Front half of a drone camera's shell. Datum: the tilt axis at mid-width, z forward along the lens, y up. 50,000 a year.

- The rear half ends at z = 13.5 with an outline of 36.1 x 31.7 mm, corners cut off. It has a wall of 1.1 mm.
- Screws of 1.4 mm come from the back at (10.4, 8) and (-10.4, -8); their heads bear at z = -9.5 on seats 1.1 mm thick, whose inner faces, at z = -8.4, meet this part.
- The camera board's front face lies at z = 6.6, with 1.4 mm screws from behind at (±6.9, 0). Its lens is 9.8 mm across and ends at z = 16.4.
- A dark front plate, 31 x 26.2 x 1 mm with 7.6 mm corner radii, lies flush in the face.
- A servo in the rear half has its front at z = 4, over x = -2 to 12.6 and y = -12 to 4.2. It must not come forward.
- The shell turns between cheeks 38.4 mm apart, close above the ground.
- The visible face is silver.

The lens must line up with the hole in the front plate, so both are located by this one piece. It is moulded in ABS, which takes the silver paint well.

The face lies at z = 16.5, just ahead of the lens. A pocket 1 mm deep takes the front plate, and the floor behind it is 1.2 mm thick with a 10 mm hole for the lens. The outer edge has a 2.1 mm chamfer, which draws in the corner that comes nearest to the ground in a tilt.

All else grows backward from the floor, so the mould opens in a straight line. Two short bosses carry the camera board. Two long ones run through the shell to z = -8.4, where the rear screws pull the halves together and no screw shows in front. A finger, 6 x 1.3 mm, ends on the servo and holds it in its pocket. A lip 1.2 mm deep centres the bezel inside the rear half's wall.

The part in CadQuery (millimetres):

```python
"""Camera bezel."""

import math
import cadquery as cq

WALL = 1.2
DRAFT = 1.0
FINE_DRAFT = 0.6  # bosses and the finger
GAP = 0.2  # between pieces that move
FIT = 0.1  # between pieces that don't
SMALL_SCREW = 1.4
PILOT = 0.8  # as a share of the screw's diameter
SMALL_BOSS_D = 3.2
CAMERA_W, CAMERA_H, CAMERA_BACK, CAMERA_SEAM, CAMERA_FACE, CAMERA_CHAMFER = 36.6, 32.2, -11, 13.5, 16.5, 2.1
CAMERA_FACET, CAMERA_R = 3.6, 2
FACEPLATE = (31, 26.2, 1)
FACEPLATE_R = 7.6
LENS_D = 9.8
BEZEL_SCREWS = [(10.4, 8), (-10.4, -8)]
MODULE_SCREW_X = 6.9
MODULE_Z = 6.6
SERVO_T = 8


def tan(degrees):
    return math.tan(math.radians(degrees))


def outline(corners, z, inset=0.0):
    """A convex polygon of (x, y, radius), anticlockwise, at height z, with its sides moved in by inset."""
    points = [cq.Vector(x, y, z) for x, y, _ in corners]
    runs = []
    for k, corner in enumerate(corners):
        a = (points[k] - points[k - 1]).normalized()
        b = (points[(k + 1) % len(points)] - points[k]).normalized()
        turn = math.atan2(a.cross(b).z, a.dot(b))
        inward = cq.Vector(-(a + b).y, (a + b).x, 0).normalized()
        p = points[k] + inward * (inset / math.cos(turn / 2))
        r = max(corner[2] - inset, 0.1)
        reach, sag = r * math.tan(turn / 2), r * (1 / math.cos(turn / 2) - 1)
        runs.append([p - a * reach, p + inward * sag, p + b * reach])
    edges = []
    for before, run in zip(runs[-1:] + runs, runs):
        edges.append(cq.Edge.makeLine(before[-1], run[0]))
        edges.append(cq.Edge.makeThreePointArc(*run))
    return cq.Wire.assembleEdges(edges)


def stack(corners, levels):
    """A ruled loft of one outline through (height, inset) levels."""
    return cq.Workplane(obj=cq.Solid.makeLoft([outline(corners, z, inset) for z, inset in levels], True))


def prism(corners, z0, z1, lean=DRAFT, inset=0.0):
    """An outline at z0, drawn to z1 with its sides leaning in."""
    return stack(corners, [(z0, inset), (z1, inset + abs(z1 - z0) * tan(lean))])


def bosses(points, z0, z1, depth, screw, d):
    """Screw bosses from z0 down to z1, d across at the tip, with pilot holes and their lead-in."""
    pilot_r = screw * PILOT / 2
    lead = (screw / 2 - pilot_r) / tan(35)
    boss = (
        cq.Workplane("XZ")
        .polyline([
            (0, z1 + depth),
            (pilot_r, z1 + depth),
            (pilot_r, z1 + lead),
            (screw / 2, z1),
            (d / 2, z1),
            (d / 2 + (z0 - z1) * tan(FINE_DRAFT), z0),
            (0, z0),
        ])
        .close()
        .revolve(360, (0, 0), (0, 1))
        .val()
    )
    return cq.Workplane("XY").pushPoints(points).eachpoint(lambda loc: boss.moved(loc))


CAMERA = [
    (CAMERA_W / 2 - CAMERA_FACET, -CAMERA_H / 2, CAMERA_R),
    (CAMERA_W / 2, CAMERA_FACET - CAMERA_H / 2, CAMERA_R),
    (CAMERA_W / 2, CAMERA_H / 2 - CAMERA_FACET, CAMERA_R),
    (CAMERA_W / 2 - CAMERA_FACET, CAMERA_H / 2, CAMERA_R),
]
CAMERA += [(-x, y, r) for x, y, r in reversed(CAMERA)]
CAMERA_TAPER = CAMERA_SEAM * tan(DRAFT)
CAMERA_MOUTH = CAMERA_TAPER + 1.1
BEZEL_SEAT_Z = CAMERA_BACK + 2.6

floor = CAMERA_FACE - FACEPLATE[2]
root = floor - WALL / 2

bezel = stack(CAMERA, [
    (CAMERA_SEAM, CAMERA_TAPER),
    (CAMERA_FACE - CAMERA_CHAMFER, CAMERA_TAPER + 0.02),
    (CAMERA_FACE, CAMERA_TAPER + CAMERA_CHAMFER),
])
recess = (
    cq.Workplane("XY", origin=(0, 0, floor))
    .rect(FACEPLATE[0] + 2 * FIT, FACEPLATE[1] + 2 * FIT)
    .extrude(FACEPLATE[2])
    .edges("|Z")
    .fillet(FACEPLATE_R + FIT)
)
bezel = bezel.cut(recess)

# Locating lip, the housing's and the module's bosses, and the finger that holds the servo down
bezel = bezel.union(prism(CAMERA, CAMERA_SEAM, CAMERA_SEAM - 1.2, 3, CAMERA_MOUTH + FIT))
bezel = bezel.cut(prism(CAMERA, CAMERA_SEAM - 1.2, floor - WALL, 3, CAMERA_MOUTH + FIT + 1))
bezel = bezel.union(bosses(BEZEL_SCREWS, root, BEZEL_SEAT_Z, 4, SMALL_SCREW, SMALL_BOSS_D))
bezel = bezel.union(
    bosses([(MODULE_SCREW_X, 0), (-MODULE_SCREW_X, 0)], root, MODULE_Z, 4, SMALL_SCREW, SMALL_BOSS_D)
)
finger_h = root - SERVO_T / 2
finger_lean = finger_h * tan(FINE_DRAFT)
finger = (
    cq.Workplane("XY", origin=(6, -8, root))
    .rect(6, 1.3)
    .workplane(offset=-finger_h)
    .rect(6 - 2 * finger_lean, 1.3 - 2 * finger_lean)
    .loft(ruled=True)
)
bezel = bezel.union(finger)
lens = cq.Workplane("XY", origin=(0, 0, floor - WALL)).circle((LENS_D + GAP) / 2).extrude(WALL)
bezel = bezel.cut(lens)

result = bezel
```
